- Inside a helicopter's mast fairing, this part holds the lower edge of both fairing halves and a cooling fan that blows down on the gearbox.
- Datum: its upper face, on the mast's axis; y runs aft.
- A clamping collar on a fixed tube of 80 mm sits on the upper face, with three M4 threads on a 94 mm circle.
- Fan: 0.42 kg, 148 mm duct, centred at y = 160. Its four M4 holes form a square of 138 mm.
- Fairing: M5 screws square to its wall at y = -20 and y = 270 on each side, 23 mm below the datum. There its inner face lies about 128 and 120 mm from the middle, and leans in about 11° and 20° toward the top. In plan it also draws in, by about 19° toward the nose at the first and 15° toward the tail at the second.
- Vibration, rain, warm air. 12 a year.

Everything to be held lies near one level, so a single flat sheet can carry collar, fan and fairing. It is 2 mm 5052, which bends without cracking and needs no paint once anodised.

The tube passes through an 81 mm hole. The fan blows through a 150 mm opening, just over its duct. Between the two holes 44 mm of sheet remains, which ties the fan to the collar.

Four tabs, 26 mm wide, are bent down at the edges. Each is bent to the angle of the fairing's wall at its own spot, so the screw pulls the plastic flat and doesn't dent it. A 10 mm hole in each tab takes a rubber nut, which damps the fairing and forgives small errors in the formed wall.

Laser cutting makes all holes and the outline in one go, with no tool to pay for.

CAD program (CadQuery, mm):

```python
"""Lower rib. z = 0 is the sheet's underside, so the brief's datum lies at z = 2. Heights in PYLON and RIBS are the aircraft's, in which the datum lies at 1480."""

import math
import cadquery as cq

PIPE_D = 80
FORMER, TAB_WIDE, TAB_REACH, WELL_FLANGE = 2, 26, 22, 1.5
PYLON = [(1380, -150, 500, 166), (1520, -135, 380, 130), (1660, -105, 245, 92), (1800, -66, 112, 58)]
DRAFT = 8  # the widest line of the pylon lies so far past the seam, for draft
FAIRING_WALL = 2
RIBS = {"lower": (1480, (-20, 270))}
RIB_PCD = 94
FAN_Y, FAN_D, FAN_HOLES = 160, 150, 69  # the gearbox's fan, on the lower rib
X, Z = cq.Vector(1, 0, 0), cq.Vector(0, 0, 1)


def sin(degrees):
    return math.sin(math.radians(degrees))


def cos(degrees):
    return math.cos(math.radians(degrees))


def both_sides(points):
    """An outline from its +x half, which runs upward."""
    return [*points, *[(-x, y) for x, y in points[::-1]]]


def oval(z, u0, u1, half, widest, wall_front=0, wall_back=0, wall_side=0):
    """An egg at the height z, from u0 to u1 along -y, widest at that share of its length."""
    mid, spots = u0 + widest * (u1 - u0), []
    for c, s in ((cos(22.5 * k), sin(22.5 * k)) for k in range(16)):
        long, wall = (u1 - mid, wall_back) if c > 0 else (mid - u0, wall_front)
        out = cq.Vector(c / long, s / half).normalized()
        spot = cq.Vector(mid + long * c, half * s) - out * (wall * out.x ** 2 + wall_side * out.y ** 2)
        spots.append(cq.Vector(spot.y - DRAFT, -spot.x, z))
    return cq.Wire.assembleEdges([cq.Edge.makeSpline(spots, periodic=True, parameters=list(range(17)))])


def fairing(wall=0):
    """The left side of the pylon round the standpipe."""
    return cq.Solid.makeLoft([
        oval(z, -back, -front, half + DRAFT, 0.62, wall * 1.4, wall, wall * 1.05)
        for z, front, back, half in PYLON
    ])


def hit(body, start):
    """The point where a ray along x from inside leaves the body, and the outward normal there."""
    inside = cq.Edge.makeLine(start, start + X * 300).intersect(body)
    point = max((v.Center() for v in inside.Vertices()), key=lambda p: p.x)
    side = next(f for f in body.Faces() if f.geomType() != "PLANE")
    normal = side.normalAt(point).normalized()
    return point, normal if normal.dot(X) > 0 else normal * -1


def flange(b, out, angle, length, t, r):
    """Bends a flange down on the edge of a sheet that lies from z = 0 to t. The edge ends at b, and out points away from the sheet."""
    def spot(radius, turn, run=0):
        return (radius * sin(turn) + run * cos(turn), radius * cos(turn) - r - run * sin(turn))

    return (
        cq.Workplane(cq.Plane(origin=b, xDir=out, normal=out.cross(Z)))
        .moveTo(0, 0)
        .threePointArc(spot(r, angle / 2), spot(r, angle))
        .lineTo(*spot(r, angle, length))
        .lineTo(*spot(r + t, angle, length))
        .lineTo(*spot(r + t, angle))
        .threePointArc(spot(r + t, angle / 2), (0, t))
        .close()
        .extrude(TAB_WIDE)
    )


before = [(50, -75)]
after = [(60, 300)]

# Each tab lies parallel to the shell
rib_z, ys = RIBS["lower"]
shell = fairing(FAIRING_WALL)
r, half, tabs = FORMER + 0.5, [], []
for y in ys:
    point, n = hit(shell, cq.Vector(0, y, rib_z - 1 - TAB_REACH))
    p = point - Z * (rib_z - FORMER) - n * WELL_FLANGE
    out = cq.Vector(n.x, n.y, 0).normalized()
    along = Z.cross(out)
    edge = out * ((p.dot(n) - r - FORMER + r * n.z) / n.dot(out)) + along * p.dot(along)
    a, b = edge - along * (TAB_WIDE / 2), edge + along * (TAB_WIDE / 2)
    half += [(a.x, a.y), (b.x, b.y)]

    angle = math.degrees(math.atan2(n.dot(out), n.z))
    length = (p - edge + Z * r).dot(out * cos(angle) - Z * sin(angle)) + 11
    hole = cq.Solid.makeCylinder(10 / 2, FORMER + 2, p - n * (FORMER + 1), n)
    tabs.append(flange(b, out, angle, length, FORMER, r).cut(cq.Workplane(obj=hole)))

result = (
    cq.Workplane("XY")
    .polyline(both_sides([*before, *half, *after]))
    .close()
    .moveTo(0, 0)
    .circle((PIPE_D + 1) / 2)
    .polarArray(RIB_PCD / 2, 90, 360, 3)
    .circle(4.5 / 2)
    .center(0, FAN_Y)
    .circle(FAN_D / 2)  # the intake's air goes down here
    .rarray(2 * FAN_HOLES, 2 * FAN_HOLES, 2, 2)
    .circle(4.5 / 2)
    .extrude(FORMER)
)
for tab in tabs:
    result = result.union(tab).union(tab.mirror("YZ"))
```
